The drone lands on the ends of its four arms, and students fly those ends into gateposts. This part takes both kinds of blow.

Origin: the motor's axis at the arm's underside, x outward along the arm. The arm is 6 mm thick. Its end is 22 mm wide from x -9 to 8, then narrows to 9 mm at its tip, x 18. Four M3 motor screws come up from below on a 19 mm circle, at 45° to x. They must stay tight whatever this part does. On top of the arm sits a motor base 25 mm in diameter; the spinning bell, 33.2 mm across, begins 13.5 mm above the underside.

The ground must lie 5.5 mm below the arm. The loaded craft weighs 20.5 N, and one foot may have to carry all of it. Temperatures run from -20 to 50 °C. Four go on each craft, 4,000 a year.

One TPU moulding does both jobs: a sole and skid for landing, and a cup round the tip for impacts. A separate bumper would need its own fastening.

The motor screws also keep the foot, but TPU in their clamp would creep and loosen them. The sole's holes are therefore 4.6 mm, for step screws whose 4.5 × 1 mm shoulders bear on the arm. A 1.1 mm web is squeezed by only 0.1 mm between their heads and the arm. With a 2.5 mm sole the low heads end just inside it.

A skid 6 mm wide runs between the screw heads down to the ground. Its lower face is about 100 mm², so the whole weight on one foot makes only 0.2 MPa.

The cup starts 12.5 mm from the axis, at the motor base's edge, and rises to 7 mm, well under the bell. It has about 4 mm of rubber ahead of the tip. Its drafted walls let the mould open straight up and down.

The part in build123d (millimetres):

```python
"""Arm foot. A sole under the motor pad, a cup round the arm's tip and a skid; z = 0 is the face under the arm."""

import math
from build123d import *

BOTTOM_T = 3
Z_BOTTOM = 2.5
Z_ARM = Z_BOTTOM + BOTTOM_T
DRAFT = math.tan(math.radians(1.5))
MOTOR_CIRCLE = 19  # four M3 on the 19 mm motor circle
PAD = [(-17, 5.2, 8), (-9, 11, 4), (8, 11, 5), (18, 4.5, 2)]
STEP_D = 4.5
STEP_L = 1
STEP_HEAD_D = 6.5
GUARD_HOLE, GUARD_WEB, HEAD_ROOM = STEP_D + 0.1, STEP_L + 0.1, STEP_HEAD_D + 0.5
FOOT = [(-13.5, 8.3, 2), (-9, 11.8, 4), (8.5, 11.8, 5), (20.8, 7.3, 3), (22.3, 2.5, 4)]
FOOT_SOLE, FOOT_CUP_FROM, FOOT_CUP_H = 2.5, 12.5, 7
SKID = [(-11, 3, 2.5), (17, 3, 2.5)]


def both_sides(half):
    """An outline that is symmetric about x, from the corners of its +y half."""
    return half + [(x, -y, r) for x, y, r in reversed(half)]


def from_below(points, z):
    return [Location((x, y, z), (180, 0, 0)) for x, y in points]


def turned(x, y, angle):
    c, s = math.cos(math.radians(angle)), math.sin(math.radians(angle))
    return x * c - y * s, x * s + y * c


def outline(corners, grow=0, z=0):
    """A face from corners (x, y, radius), grown all round and lifted to z."""
    if sum(a[0] * b[1] - b[0] * a[1] for a, b in zip(corners, corners[1:] + corners[:1])) < 0:
        corners = corners[::-1]
    points, runs = [Vector(x, y, z) for x, y, _ in corners], []
    for i, p in enumerate(points):
        a, b = (p - points[i - 1]).normalized(), (points[(i + 1) % len(points)] - p).normalized()
        turn, out = math.atan2(a.cross(b).Z, a.dot(b)), Vector(a.Y + b.Y, -a.X - b.X).normalized()
        p += out * (grow / math.cos(turn / 2))
        r = corners[i][2] and max(corners[i][2] + math.copysign(1, turn) * grow, 0.2)
        run, bulge = r * abs(math.tan(turn / 2)), math.copysign(r / math.cos(turn / 2) - r, turn)
        runs.append((p - a * run, p - out * bulge, p + b * run) if r else (p,))
    edges = []
    for this, following in zip(runs, runs[1:] + runs[:1]):
        if len(this) == 3:
            edges.append(Edge.make_three_point_arc(*this))
        edges.append(Edge.make_line(this[-1], following[0]))
    return Face(Wire(edges))


def drafted(corners, z0, z1, grow=0, way=-1):
    """Two faces to loft between: full size at z0, and leaning in (way -1) or out (way 1) toward z1."""
    return [outline(corners, grow, z0), outline(corners, grow + way * DRAFT * abs(z1 - z0), z1)]


def box(w, l, r, x=0, y=0):
    return [(x - w / 2, y - l / 2, r), (x + w / 2, y - l / 2, r), (x + w / 2, y + l / 2, r), (x - w / 2, y + l / 2, r)]


MOTOR_HOLES = [turned(MOTOR_CIRCLE / 2, 0, a) for a in (45, 135, 225, 315)]

shape = both_sides(FOOT)
with BuildPart() as foot:
    loft([outline(shape, -0.6, -FOOT_SOLE), outline(shape, -0.05, -1.5), outline(shape),
          outline(shape, -0.3, FOOT_CUP_H - 1), outline(shape, -1, FOOT_CUP_H)], ruled=True)
    loft(drafted(both_sides(PAD), 0, FOOT_CUP_H, 0.05, 1), mode=Mode.SUBTRACT)
    loft(drafted(box(40, 40, 0, x=FOOT_CUP_FROM - 20), 0, FOOT_CUP_H, way=1), mode=Mode.SUBTRACT)
    loft([outline(both_sides(SKID), 0, -FOOT_SOLE), outline(both_sides(SKID), -1, -Z_ARM)])
    with Locations(*from_below(MOTOR_HOLES, -FOOT_SOLE)):
        CounterBoreHole(GUARD_HOLE / 2, HEAD_ROOM / 2, FOOT_SOLE - GUARD_WEB)

result = foot.part
```
